The shell in which a weak forearm rests, open on top. Datum: centre of the wrist end, x along the forearm toward the elbow, z up, y toward the hanger. Length about 95 mm.

- A 3 mm liner lies, up to z = −8, in a bore 60 mm across for the first 22 mm, widening to 80 mm at the elbow end.
- It hangs and turns on a 6 mm steel shank from (−10, 34, 21) to (−3, 34, −8), in two flanged bushes: 8 mm outside, 6 mm long, flange 12 × 1. A washer and M4 screw sit below.
- A bar 16 × 4 mm that stops the forearm sliding back lies against the outside of the other wall, held by 4 mm rivets at (88, −44, −7) and (73, −42, −10).
- A wrist strap 20 mm wide and 1.5 mm thick starts at the hanger side, on two 2 mm rivets 10 mm apart. It closes on a hook tape 20 mm wide and 1 mm thick, glued round the outside of the other wall.

It carries 44 N, touches skin and gets washed. 200 a year.

A cone, a slanted bearing and a skewed seat in one thin part would need a mould with several slides. At 200 a year I print it in PA12 and dye it black.

The wall is 5 mm at the wrist, where it hangs, and 4 mm at the elbow. It swells smoothly toward the hanger side. A 3 mm bead stands on the wrist edge and runs smoothly into the bore; 1.5 mm further out it would leave the bore's corner square, and skin lies against that above the liner.

Skin lies against the upper edges too, so they need a radius of at least 1 mm. They run across cone, swelling and beds, so the model keeps them square, and they are rounded by hand on each shell, together with the bead's ends, the web's corner at the wrist and, at the elbow end, the bore's edge above the liner. A radius gauge tries them. This comes before dyeing, because the dye doesn't go deep.

The ear is 12 mm across and 30 mm long over the bush flanges. With the load about 50 mm off the shank, 44 N makes 2.2 N m; bush centres 24 mm apart turn that into roughly 90 N each. Printed holes are not true enough for that, so the seat is reamed through at 7.98 mm. A web that widens downward joins ear and trough.

The bar lies in a groove 16.8 mm wide and 1.5 mm deep, with 0.4 mm of play on each side. The rivets alone resist twisting until the bar has turned about 1.5°; then the groove's edges help. Rivet heads are sunk below the bore. The bar's rivet nearest the elbow sets the depth, for it lies partly above the liner: on 3 mm of wall its 2.4 mm head would end flush, with nothing to spare for the print's tolerance. Both of the bar's recesses therefore leave 2.5 mm of wall under the heads, and that head ends just over 0.5 mm below the bore. With the 4 mm bar this makes the rivets' grip 6.5 mm instead of 7, which I ask of the designer who picks them. The strap has its own shallow bed.

The part in CadQuery (millimetres):

```python
"""Cuff shell. From the centre of its wrist end, along the forearm."""

import math
import cadquery as cq

PRESS = 0.02
EAR_D, EAR_L = 12, 30  # over the flanges of its two bushes
EAR_BUSH = (6, 8, 6)
EAR_FLANGE = (12, 1)
WEB, WEB_TOP = [(0, -5), (6, -5.5), (22, -7), (22, -1.5), (6, 4), (0, 5.8)], -8  # from ear to trough
WEB_ROOT = [(0, -5.8), (6, -8.5), (22, -9), (22, 3), (6, 8.5), (0, 5.8)]  # it widens downward, and bears 12 MPa there under the rated load
SWELL_R, SWELL_OFF, SWELL_ANGLE = 33, 6.5, 190  # the wall thickens smoothly under the ear
CUFF_PITCH = 13
CUFF_AT = (5, -34, -23)
CUFF_R, CUFF_NECK, CUFF_L = (35, 44), 22, 96  # wrist and elbow end; the straight part; length
CUFF_WALL, CUFF_MOUTH = (5, 4), 20  # thickest at the wrist end, where it hangs
CUFF_NEAR, CUFF_FAR = [(0, 23), (20, 23), (42, 10), (84, 2), (CUFF_L, -8)], [(0, 8), (88, 8), (CUFF_L, 0)]  # the trough's upper edges, rounded to 1 mm by hand before dyeing
CUFF_BEAD = 1.5  # the bound edge of the wrist end
STRAP_W, WEBBING, STRAP_ARC = 20, 1.5, (-80, 152)
RIVET_D, RIVET_PITCH, RIVET_WALL, STRAP_RIVET_ANGLE = 2, 10, 2.5, 145
TAPE_T = 1
STRAP_TAPE = (-80, 10)
HORN_W, HORN_T, HORN_R = 16, 4, 32  # the bar that runs round the user's elbow, and stops the forearm sliding back
HORN_ARM, HORN_BEND, HORN_LEG = 18.5, 77, 54  # from the stay's pivot to the bend; along the shell
HORN_SEAT, HORN_GROOVE = [(15, 11), (54, 11, 2), (54, -10, 6), (31, -28, 6), (15, -28)], (HORN_W + 0.8, 1.5)  # on the shell's far side, along the horn's leg
HORN_RIVETS = (30, 46)
HORN_RIVET_D = 4
HORN_RIVET_WALL = 2.5  # under the rivets' heads
STAY_AT = (161, -11, 10)  # behind the elbow, where the stay, a strip that holds a loop for the upper arm, pivots on the bar
STAY_YAW = -20
STAY_WASHER = (4.3, 9, 0.8)


def polar(r, angle, at=(0, 0)):
    return at[0] + r * math.cos(math.radians(angle)), at[1] + r * math.sin(math.radians(angle))


CUFF_BORE = [r - wall for r, wall in zip(CUFF_R, CUFF_WALL)]
TROUGH = cq.Location(CUFF_AT, (0, CUFF_PITCH, 0))  # x along the forearm, toward the user's elbow
STAY_PIVOT = cq.Location((TROUGH * cq.Location(STAY_AT)).toTuple()[0], (0, 0, STAY_YAW)) * cq.Location((0, 0, 0), (0, 90, 0))  # the stay's front face: x points down, z away from the elbow
HORN_EYE = STAY_PIVOT * cq.Location(cq.Plane((0, 0, -STAY_WASHER[2]), (0, -1, 0), (0, 0, -1)))  # the horn's outer face at that pivot: x runs along it, y up
RIVETS = (-RIVET_PITCH / 2, RIVET_PITCH / 2)
STRAP_RIVETS = [STRAP_W / 2 + x for x in RIVETS]


def span(x, y, z):
    """A box between two values on each axis."""
    size = [abs(b - a) for a, b in (x, y, z)]
    return cq.Workplane("XY", origin=(min(x), min(y), min(z))).box(*size, centered=False)


def outline(corners):
    """A polygon whose corners (x, y, radius) are rounded."""
    points = [c[:2] for c in corners]
    flat = cq.Sketch().polygon([*points, points[0]])
    for x, y, *radius in corners:
        if radius:
            flat = flat.reset().vertices(cq.selectors.NearestToPointSelector((x, y, 0))).fillet(radius[0])
    return flat.reset()


def trough(radii, by=0):
    """The solid that one of the cuff's faces bounds, grown by so much, along x."""
    wrist, elbow = (r + by for r in radii)
    return (
        cq.Workplane("XY")
        .polyline([(0, 0), (CUFF_L, 0), (CUFF_L, elbow), (CUFF_NECK, wrist), (0, wrist)])
        .close()
        .revolve(360, (0, 0, 0), (1, 0, 0))
    )


def band(radius, thick, start, width, arc):
    """Part of a ring about x; angles count from the far side over the top."""
    return (
        cq.Workplane("XY")
        .polyline([(start, -radius), (start + width, -radius), (start + width, -radius - thick), (start, -radius - thick)])
        .close()
        .revolve(arc[1] - arc[0], (0, 0, 0), (1, 0, 0))
        .rotate((0, 0, 0), (1, 0, 0), -arc[1])
    )


def round_trough(angle, radius):
    """A place on the trough, with z pointing away from its axis."""
    return cq.Location((0, 0, 0), (90 - angle, 0, 0)) * cq.Location((0, 0, radius))


def horn_leg():
    """The outer face of the horn's leg, where its bend ends: x runs toward the wrist, y up."""
    return cq.Location((HORN_ARM, 0, HORN_T + HORN_R), (0, -HORN_BEND, 0)) * cq.Location((0, 0, -HORN_T - HORN_R))


(flange, thick), off = EAR_FLANGE, polar(SWELL_OFF, 180 - SWELL_ANGLE)
ear = TROUGH.inverse
bed = ear * HORN_EYE * horn_leg() * cq.Location((0, 0, HORN_T))  # the floor of the horn's groove

swell = cq.Workplane(cq.Plane((0, *off), (0, 0, -1), (1, 0, 0))).circle(SWELL_R).extrude(CUFF_L)
bead = cq.Workplane(obj=cq.Solid.makeTorus(CUFF_BORE[0] + CUFF_BEAD, CUFF_BEAD)).rotate((0, 0, 0), (0, 1, 0), 90)  # runs smoothly into the bore

# the horn's seat
seat = (
    cq.Workplane(cq.Plane(bed * cq.Location((0, 0, -HORN_GROOVE[1]))))
    .placeSketch(outline(HORN_SEAT[::-1]))
    .extrude(HORN_W + HORN_T)
    .intersect(span((0, CUFF_L), (-50, 0), (-50, 50)))
)

shell = trough(CUFF_R).union(swell).union(bead).union(seat).cut(trough(CUFF_BORE))

for edge, side in ((CUFF_NEAR, 1), (CUFF_FAR, -1)):
    corners = [(-3, edge[0][1]), *[(x, z, 8) for x, z in edge[1:-1]], edge[-1], (CUFF_L + 1, edge[-1][1]), (CUFF_L + 1, 50), (-3, 50)]
    shell = shell.cut(cq.Workplane("XZ").placeSketch(outline(corners)).extrude(-50 * side))
shell = shell.cut(span((-3, CUFF_L), (0, CUFF_MOUTH), (0, 50)))  # blunts the near edge

# the web from ear to trough
web = (
    cq.Workplane(cq.Plane(ear))
    .workplane(offset=WEB_TOP)
    .polyline(WEB)
    .close()
    .workplane(offset=thick - EAR_L - WEB_TOP)
    .polyline(WEB_ROOT)
    .close()
    .loft(ruled=True)
    .cut(trough(CUFF_BORE, 1))
)
shell = shell.union(web)

# beds for the wrist strap and its hook tape
shell = shell.cut(band(CUFF_R[0], 4 * WEBBING, 0, STRAP_W + 1, (90, STRAP_ARC[1] + 1)))
shell = shell.cut(band(CUFF_R[0] - TAPE_T, 2 * TAPE_T, 0, STRAP_W, STRAP_TAPE))

strap_side = cq.Workplane(cq.Plane(round_trough(STRAP_RIVET_ANGLE, CUFF_R[0])))
strap_points = [(x, 0) for x in STRAP_RIVETS]
shell = shell.cut(strap_side.pushPoints(strap_points).circle((RIVET_D + 0.1) / 2).extrude(-CUFF_WALL[0]))
shell = shell.cut(strap_side.workplane(offset=-RIVET_WALL).pushPoints(strap_points).circle(RIVET_D).extrude(-CUFF_WALL[0]))

ear_top = cq.Workplane(cq.Plane(ear * cq.Location((0, 0, -thick))))
ear_foot = cq.Workplane(cq.Plane(ear * cq.Location((0, 0, thick - EAR_L))))
shell = shell.union(ear_top.circle(EAR_D / 2).extrude(-(EAR_L - 2 * thick)))
shell = shell.cut(ear_top.circle((EAR_BUSH[1] - PRESS) / 2).extrude(-EAR_L))
shell = shell.cut(ear_foot.circle((flange + 0.6) / 2).extrude(-CUFF_R[0]))  # room for the lower bush, the washer and the screw

groove = cq.Workplane(cq.Plane(bed))
horn_points = [(x, 0) for x in HORN_RIVETS]
shell = shell.cut(groove.pushPoints([(HORN_LEG, 0)]).rect(2 * HORN_LEG, HORN_GROOVE[0]).extrude(-HORN_T))
shell = shell.cut(groove.pushPoints(horn_points).circle((HORN_RIVET_D + 0.1) / 2).extrude(HORN_RIVET_WALL))
shell = shell.cut(
    groove.workplane(offset=HORN_RIVET_WALL).pushPoints(horn_points).circle(HORN_RIVET_D).extrude(2 * CUFF_WALL[0])
)  # the rivets' heads lie below the bore

result = shell
```
